A small solar walking toy has a body split at a seam, and this is its left half, 100,000 a year, closed by a child's thumb; positions in mm are x to the tail and y up from the middle axle, with depth from the seam. Through it turn 2 mm hexagon axles at x −17.5, 0 and 17.5, a 2.4 shaft at (−8.75, 6) with a 3.8 collar ending at depth 9.45, and at (8.75, 6) a 4 mm idler shank that grows to 4.2 at the flank, has a ring at depth 2.1 and carries up to 3.4 N at 15.2. The right half has 2.1 sockets, ribbed to 1.9 and 3.3 deep, at (−34, 19), (−17.3, 25), (2.4, 5.3), (19.5, 8.5) and (8.75, −0.4), and the panel tray hinges at (−10.9, 27), where its 3.8 radius drum, 4.05 to 5.55 beyond the seam, must be pressed from below with about 2 N so that friction holds the tray. The tray's 2.5 hinge pins end at depth 9, and it opens by 122° to a stop on the body. This half also backs a 6 × 12 motor that lies along the seam from (−6.9, 11.3) to (5.1, 11.3), and holds the ends, at depth 9.4, of two 1.5 shafts at (−16.3, 11.3) and (−24.6, 7.4), whose gears end at depths 7.5 and 4.2. An eye cup with a 3.6 bore, ribbed to 3.4, is pushed on at (−28.8, 30.1) from depth 5.2, half of a 4.5 × 6.7 × 2.5 antenna block sits at (−30.7, 32.6), leaning forward by 24°, and two 0.7 leads come in from the tray.

The drag on the tray decides the material. ABS can be moulded as a shell and still bend as a spring, so a leaf grows from this half and reaches 5.4 past the seam under the drum. It is 4 × 1.6 mm at its tip and its top lies 3.35 below the hinge, so the drum bends it by 0.45. From its root to the drum is 12 mm. With the give of the wall at its root I estimate about 2 N, still to be tested, and 2 × 12 / 2.5 = 10 MPa at the root, low enough for a part that is often moved.

The idler's load hangs 3.7 outside the flank, so its bearing runs inward for 9.1 mm. It is 4.25 at the inner end and opens with the draft, as the shank does. The 2.4 shaft needs only a 2.5 hole 1.9 long, whose boss stops its collar with 0.15 of play.

Five pins, 2 mm thick and 3 long, enter the sockets and crush their ribs.

The part in CadQuery (millimetres):

```python
"""Left shell."""

import math
import cadquery as cq

WALL = 1.3
DRAFT = 1
CORE_DRAFT = 0.6  # on ribs, posts and hubs
RIB = 1.0
LEAD_IN = 0.3
SLIP = 0.1
END_PLAY = 0.15
FLANK = 11.5  # half the width
FLANK_EDGE = 0.5
FLANK_STEP = 0.4  # the flat flank stands proud of the rounded head
TRUNK = [(-31.5, 25.2, 2), (-31.5, 10.5, 35), (-25.2, -7.1, 13.5), (21.9, -4.2, 3.5), (26.8, 14.6, 4.2)]  # corners and their radii
HEAD = [  # a point of the outline at the seam, and where the surface from it runs out into the flank
    ((-6, 27), (-7, 18)), ((-13.5, 30.9), (-14, 20.8)), ((-21, 34.8), (-20.5, 22.2)), ((-28.3, 36.5), (-26, 22.9)),
    ((-34, 35.3), (-28.8, 22.7)), ((-38.1, 31.8), (-30, 21.8)), ((-40.3, 26.6), (-30.4, 20.3)), ((-40.9, 20.9), (-30.5, 18)),
    ((-40.2, 14.4), (-30.4, 14)), ((-38, 8.4), (-29.5, 8.8)), ((-34.2, 2.4), (-27.6, 3.4)), ((-29.6, -2.4), (-24.8, -1.2)),
    ((-24, -5.6), (-21, -4)), ((-18, -7.2), (-16.5, -5.2)), ((-10.6, -7.6), (-10.3, -5.3)), ((2, -6.8), (1.8, -4.5)),
    ((13, -5.9), (12.5, -3.8)), ((18.2, -5.1), (17.4, -3.1)), ((21.2, -3.3), (19.4, -1.8)),
]
HEAD_SWEEP, HEAD_FULLNESS = 80, 0.9  # degrees of a quarter oval from the seam to the flank; 1 would be an ellipse
NAPE = [(-10.9, 32.5), (-5.3, 18.1), (30, 11.5), (30, 36), (-10.9, 36)]  # the head ends here, behind the hinge
EYE_AT = (-28.8, 30.1)
EYE_FLOOR = 5.2
EYE_SOCKET_R = 10.3
EYE_PEG_D, EYE_PEG_L, EYE_PEG_CORE = 3.5, 3.2, 1.3
POSTS = [(-34, 19), (-17.3, 25), (2.4, 5.3), (19.5, 8.5), (8.75, -0.4)]  # pins and sockets that join the shells
POST_D = 2.5
PIN_D = 2.0
PIN_L = 3.0
HINGE_AT = (-10.9, 27)
BARREL_R = 2.3
BARREL_HALF = 5.55
LUG_END, LUG_EDGE, LUG_CORE_D = 11.1, 0.8, 2.3
HINGE_PIN_END = 9
HINGE_HOLE = 2.65
LEAF_W, LEAF_T, LEAF_AHEAD, LEAF_DROP, LEAF_ROOT, LEAF_TIP, LEAF_ROOM = 4, 1.6, 0.8, 3.35, 8.1, -5.4, 1.25
DRUM_R = 3.8
HINGE_GAP = 0.3
NOTCH_SLOPE = 20
LEAD_SLOT = (-10.5, 20.7, 4.2, 4.3, 3.6)  # in the left shell: front, bottom, length, height, width
LEAD_GRIP_AT = (0, 16.6)
LEAD_GRIP_W = 1.3
TRAY_SLOPE = 15
TRAY_LIFT = 122
BRIDGE_TOP = 1.6
CUP_CENTRE = 8.9
ANTENNA_AT, ANTENNA_LEAN = (-32.2, 36), 24
BLOCK_W = 4.5
BLOCK_T = 2.5
BLOCK_DEPTH = 2.5
AXLE_PITCH = 17.5
AXLE_HOLE = 2.5
AXLE_BOSS_D, AXLE_BOSS_END = 4.6, 8.5
WHEEL = (0.4, 36, 0, 0.06, 1.2, 1.25)
GEAR_RISE = 6
IDLER_HOLE = 4.25
IDLER_BEARING_END = 2.4
OUTPUT_AT, IDLER_AT = (-AXLE_PITCH / 2, GEAR_RISE), (AXLE_PITCH / 2, GEAR_RISE)
OUTPUT_BOSS_END = 9.6
CENTRES = 9.2  # play moves them by 0.1 either way: the contact ratio stays over 1.1 and the tips clear by 0.04
FIRST_WAY, SECOND_WAY = 145, 205  # from the output to the first shaft, and on to the second
SHAFT_L = 16
SHAFT_START = -6.6
SHAFT_BOSS_D = 3.6
SHAFT_HOLE = 1.5
COMPOUND_L = 4.8
FIRST_WHEEL = -0.6
SECOND_WHEEL = 2.7
MOTOR_D = 6
MOTOR_L = 12
MOTOR_FACE = 9.4
SADDLES, SADDLE_T = (3.5, 10), 1.2  # behind the motor's face, in both shells
JAW_RISE = 1.2
MOTOR_PLAY = 0.05


def toward(point, distance, angle):
    return point[0] + distance * math.cos(math.radians(angle)), point[1] + distance * math.sin(math.radians(angle))


def slope(degrees):
    return math.tan(math.radians(degrees))


AXLES = [(-AXLE_PITCH, 0), (0, 0), (AXLE_PITCH, 0)]
FIRST_AT = toward(OUTPUT_AT, CENTRES, FIRST_WAY)
SECOND_AT = toward(FIRST_AT, CENTRES, SECOND_WAY)
MOTOR_AT = toward(FIRST_AT, MOTOR_FACE, 0)
LUG_START = BARREL_HALF + END_PLAY
HINGE_FLOOR = HINGE_PIN_END + LEAD_IN
LEAF_AT = (HINGE_AT[0] - LEAF_AHEAD, HINGE_AT[1] - LEAF_DROP - LEAF_T / 2)
DRUM_WALL_AT = (HINGE_AT[0] - DRUM_R - HINGE_GAP, LEAF_AT[1])


def rounded_outline(corners):
    points = [corner[:2] for corner in corners]
    outline = cq.Sketch().polygon([*points, points[0]])
    for x, y, radius in corners:
        outline = outline.reset().vertices(cq.selectors.NearestToPointSelector((x, y, 0))).fillet(radius)
    return outline.reset().wires().val()


def post(at, diameter, end, root=FLANK - WALL / 2):
    """A drafted post that stands on the inside of the flank and ends at this distance from the seam."""
    return cq.Solid.makeCone(
        diameter / 2, diameter / 2 + (root - end) * slope(CORE_DRAFT), root - end, cq.Vector(*at, end)
    )


def rib(centre, length, width, start, end):
    """A drafted rectangular rib, which has this length and width at its start and widens on its way up."""
    flare = 2 * (end - start) * slope(CORE_DRAFT)
    return (
        cq.Workplane(origin=(*centre, start))
        .rect(length, width)
        .workplane(offset=end - start)
        .rect(length + flare, width + flare)
        .loft(ruled=True)
    )


def bore(at, diameter, mouth, floor, taper=0):
    """A round hole along Z with a lead-in at its mouth. A deep one has this diameter at its floor and opens by taper."""
    radius = diameter / 2 + abs(floor - mouth) * slope(taper)
    lead_end = mouth + math.copysign(LEAD_IN, floor - mouth)
    return (
        cq.Workplane("XZ", origin=(*at, 0))
        .polyline([(0, mouth), (radius + LEAD_IN, mouth), (radius, lead_end), (diameter / 2, floor), (0, floor)])
        .close()
        .revolve(360, (0, 0, 0), (0, 1, 0))
    )


def core_hole(at, diameter, mouth, floor):
    """A drafted hole that takes the mass out of a post or lug, or makes room for a gear."""
    depth = abs(floor - mouth)
    return cq.Solid.makeCone(
        diameter / 2, diameter / 2 - depth * slope(DRAFT), depth, cq.Vector(*at, mouth), cq.Vector(0, 0, floor - mouth)
    )


def head_section(step, inset):
    """The head's outline, step degrees round from the seam, inset under the skin."""
    (cos, sin), (last_cos, last_sin) = toward((0, 0), 1, step), toward((0, 0), 1, HEAD_SWEEP)
    height = (FLANK - FLANK_STEP - inset) * (sin / last_sin) ** HEAD_FULLNESS
    share = (1 - cos ** HEAD_FULLNESS) / (1 - last_cos ** HEAD_FULLNESS)
    points = []
    for seam, flank in HEAD:
        way = (cq.Vector(*flank) - cq.Vector(*seam)).normalized()
        start, end = cq.Vector(*seam) + way * inset, cq.Vector(*flank) + way * (inset / 2)
        points.append(start + (end - start) * share + way * (height * slope(DRAFT)) + cq.Vector(0, 0, height))
    knots = [0.0]
    for (a, _), (b, _) in zip(HEAD, HEAD[1:]):
        knots.append(knots[-1] + math.dist(a, b))
    return cq.Wire.assembleEdges(
        [cq.Edge.makeSpline(points, parameters=knots), cq.Edge.makeLine(points[-1], points[0])]
    )


def notch_outline(grow, z):
    """The notch between the lugs, in which the tray's barrel turns. The top of its front wall leans, as a flat stop for the tray's bridge."""
    radius, lean = BARREL_R + HINGE_GAP + grow, TRAY_LIFT - TRAY_SLOPE - 90
    rise = (radius - (BRIDGE_TOP + grow) / math.cos(math.radians(lean))) / slope(lean)
    front, low = toward(HINGE_AT, radius, 180), toward(HINGE_AT, radius, 270 - NOTCH_SLOPE)
    rear, knee = toward(low, 3 * BARREL_R, -NOTCH_SLOPE), toward(front, rise, 90)
    top = toward(knee, 2 * BARREL_R, 90 + lean)
    return (
        cq.Workplane(origin=(0, 0, z))
        .moveTo(*front)
        .threePointArc(toward(HINGE_AT, radius, 225 - NOTCH_SLOPE / 2), low)
        .lineTo(*rear)
        .lineTo(rear[0], top[1])
        .lineTo(*top)
        .lineTo(*knee)
        .close()
        .val()
    )


def notch(grow, height, angle):
    """The notch as a prism, which narrows by angle on its way up."""
    return cq.Solid.makeLoft(
        [notch_outline(grow, 0), notch_outline(grow - height * slope(angle), height)], True
    )


def body_form(inset):
    """Half the body as one solid: its skin at inset 0, the room inside at inset WALL."""
    side = cq.Workplane().add(rounded_outline(TRUNK)).toPending()
    if inset:
        side = side.offset2D(-inset)
    form = side.extrude(FLANK - inset, taper=DRAFT)
    if not inset:
        form = form.faces(">Z").edges().fillet(FLANK_EDGE)

    nape_outline = cq.Wire.makePolygon([cq.Vector(*point) for point in NAPE], close=True)
    nape = cq.Solid.makeLoft(
        [
            nape_outline.offset2D(inset + z * slope(DRAFT), "intersection")[0].translate(cq.Vector(0, 0, z))
            for z in (-1, FLANK + 1)
        ],
        True,
    )
    head = cq.Workplane(obj=cq.Solid.makeLoft([head_section(HEAD_SWEEP * k / 6, inset) for k in range(7)])).cut(nape)

    eye = (
        cq.Workplane()
        .sphere(EYE_SOCKET_R + inset)
        .rotate((0, 0, 0), (0, 0, 1), 90)
        .translate((*EYE_AT, EYE_FLOOR + CUP_CENTRE))
        .intersect(
            cq.Workplane(origin=(*EYE_AT, EYE_FLOOR - inset))
            .box(4 * EYE_SOCKET_R, 4 * EYE_SOCKET_R, 4 * EYE_SOCKET_R, centered=(True, True, False))
        )
    )
    return form.union(head).cut(eye)


def drum_room():
    """The opening under the barrel, in which the drum turns over the leaf."""
    front, top = DRUM_WALL_AT[0], HINGE_AT[1] + DRUM_R * math.sin(math.radians(TRAY_SLOPE)) + HINGE_GAP
    rear, bottom = LEAF_AT[0] + LEAF_W / 2 + LEAF_ROOM, LEAF_AT[1] - LEAF_T / 2 - LEAF_ROOM
    return (
        cq.Workplane()
        .moveTo(front, bottom)
        .rect(rear - front, top - bottom, centered=False)
        .extrude(LUG_START, taper=CORE_DRAFT)
    )


def leaf_pocket():
    """Frees the leaf down to its root; in the right shell it only cores out the wall."""
    return (
        cq.Workplane()
        .moveTo(*LEAF_AT)
        .rect(LEAF_W + 2 * LEAF_ROOM - 2 * RIB, LEAF_T + 2 * LEAF_ROOM - 2 * RIB)
        .offset2D(RIB)
        .extrude(LEAF_ROOT, taper=CORE_DRAFT)
    )


def lead_slot():
    front, bottom, length, height, width = LEAD_SLOT
    return (
        cq.Workplane()
        .moveTo(front, bottom)
        .rect(length, height, centered=False)
        .extrude(width, taper=CORE_DRAFT)
    )


def saddle(place, width, end):
    """A rib across the motor, this far behind its face."""
    return rib(toward(MOTOR_AT, place, 0), SADDLE_T, width, end, FLANK - WALL / 2)


def shell_half(post_d):
    """What both shells have, drawn as the left one."""
    seat = -BLOCK_DEPTH - BLOCK_T - SLIP
    upward = (True, False, False)
    pocket = (  # holds the antenna block
        cq.Workplane(origin=(0, seat - RIB, RIB))
        .box(BLOCK_W + 2 * SLIP + 2 * RIB, RIB + BLOCK_T + BLOCK_DEPTH, FLANK, centered=upward)
        .cut(
            cq.Workplane(origin=(0, seat, RIB))
            .box(BLOCK_W + 2 * SLIP, BLOCK_T + 2 * SLIP, FLANK, centered=upward)
        )
        .cut(
            cq.Workplane(origin=(0, seat + BLOCK_T, RIB))
            .box(BLOCK_W - 1.6, 2 * BLOCK_DEPTH, FLANK, centered=upward)
        )
        .rotate((0, 0, 0), (0, 0, 1), ANTENNA_LEAN)
        .translate((*ANTENNA_AT, 0))
    )

    room = body_form(WALL).cut(notch(WALL, FLANK, -CORE_DRAFT)).cut(pocket)
    for at in POSTS:
        room = room.cut(post(at, post_d, 0))
    grip_at = (LEAD_GRIP_AT[0], LEAD_GRIP_AT[1] - LEAD_GRIP_W / 2 - RIB + 1.5 * WALL)
    room = room.cut(rib(grip_at, RIB, 3 * WALL, 0, FLANK))
    # a web in front of the drum carries the tray's upper stop
    web_at = (DRUM_WALL_AT[0] + WALL / 2, DRUM_WALL_AT[1] + FLANK / 2)
    room = room.cut(rib(web_at, 3 * WALL, FLANK, 0, FLANK))

    lug = (
        cq.Workplane(origin=(*HINGE_AT, LUG_START))
        .circle(BARREL_R)
        .extrude(LUG_END - LUG_START, taper=DRAFT)
        .faces(">Z")
        .edges()
        .fillet(LUG_EDGE)
    )
    peg = (
        cq.Workplane(origin=(*EYE_AT, EYE_FLOOR))
        .circle(EYE_PEG_D / 2)
        .extrude(EYE_PEG_L)
        .faces(">Z")
        .edges()
        .chamfer(LEAD_IN)
        .cut(core_hole(EYE_AT, EYE_PEG_CORE, EYE_FLOOR + EYE_PEG_L, EYE_FLOOR))
    )

    half = (
        body_form(0)
        .cut(room)
        .cut(notch(0, LUG_START, CORE_DRAFT))
        .cut(drum_room())
        .cut(leaf_pocket())
        .union(lug)
        .union(peg)
        .union(saddle(MOTOR_L + SADDLE_T / 2 + END_PLAY, MOTOR_D / 2, MOTOR_D / 3))
        .cut(bore(HINGE_AT, HINGE_HOLE, LUG_START, HINGE_FLOOR))
        .cut(core_hole(HINGE_AT, LUG_CORE_D, FLANK, HINGE_FLOOR))
    )
    for at in AXLES:
        half = half.union(cq.Workplane(obj=post(at, AXLE_BOSS_D, AXLE_BOSS_END)))
        half = half.cut(bore(at, AXLE_HOLE, FLANK, AXLE_BOSS_END))
    return half


shaft_floor = SHAFT_START + SHAFT_L + LEAD_IN
pins = (
    cq.Workplane()
    .pushPoints(POSTS)
    .circle(PIN_D / 2)
    .extrude(-PIN_L)
    .faces("<Z")
    .edges()
    .chamfer(LEAD_IN)
)
leaf_end = (  # its root ends in the wall of the head
    cq.Workplane(origin=(*LEAF_AT, LEAF_ROOT))
    .box(2 * LEAF_W, 2 * LEAF_W, 2 * FLANK, centered=(True, True, False))
    .cut(body_form(WALL / 2))
)
leaf = (
    rib(LEAF_AT, LEAF_W, LEAF_T, LEAF_TIP, FLANK)
    .faces("<Z")
    .edges(">Y")
    .chamfer(2 * LEAD_IN)
    .cut(leaf_end)
)
# backs the motor's can at both ends, clear of the output gear
front_saddle, rear_saddle = [saddle(place, MOTOR_D + RIB, JAW_RISE + LEAD_IN) for place in SADDLES]
cradle = (
    front_saddle.union(rear_saddle)
    .cut(cq.Workplane("YZ", origin=(*MOTOR_AT, 0)).circle(MOTOR_D / 2 + MOTOR_PLAY).extrude(MOTOR_L))
    .cut(core_hole(OUTPUT_AT, WHEEL[0] * (WHEEL[1] + 2 * WHEEL[4]) + RIB, 0, FLANK))
)

shell = shell_half(POST_D).cut(lead_slot()).union(pins).union(leaf).union(cradle)
for at, wheel in ((FIRST_AT, SECOND_WHEEL), (SECOND_AT, FIRST_WHEEL)):  # bosses of the short shafts
    boss_end = wheel + COMPOUND_L + END_PLAY
    shell = shell.union(cq.Workplane(obj=post(at, SHAFT_BOSS_D, boss_end)))
    shell = shell.cut(bore(at, SHAFT_HOLE, boss_end, shaft_floor, CORE_DRAFT))
shell = (
    shell.union(cq.Workplane(obj=post(OUTPUT_AT, AXLE_BOSS_D, OUTPUT_BOSS_END)))
    .cut(bore(OUTPUT_AT, AXLE_HOLE, OUTPUT_BOSS_END, FLANK))
    .union(cq.Workplane(obj=post(IDLER_AT, IDLER_HOLE + 2 * RIB, IDLER_BEARING_END)))
    .cut(bore(IDLER_AT, IDLER_HOLE, FLANK, IDLER_BEARING_END, CORE_DRAFT))
)

result = shell
```
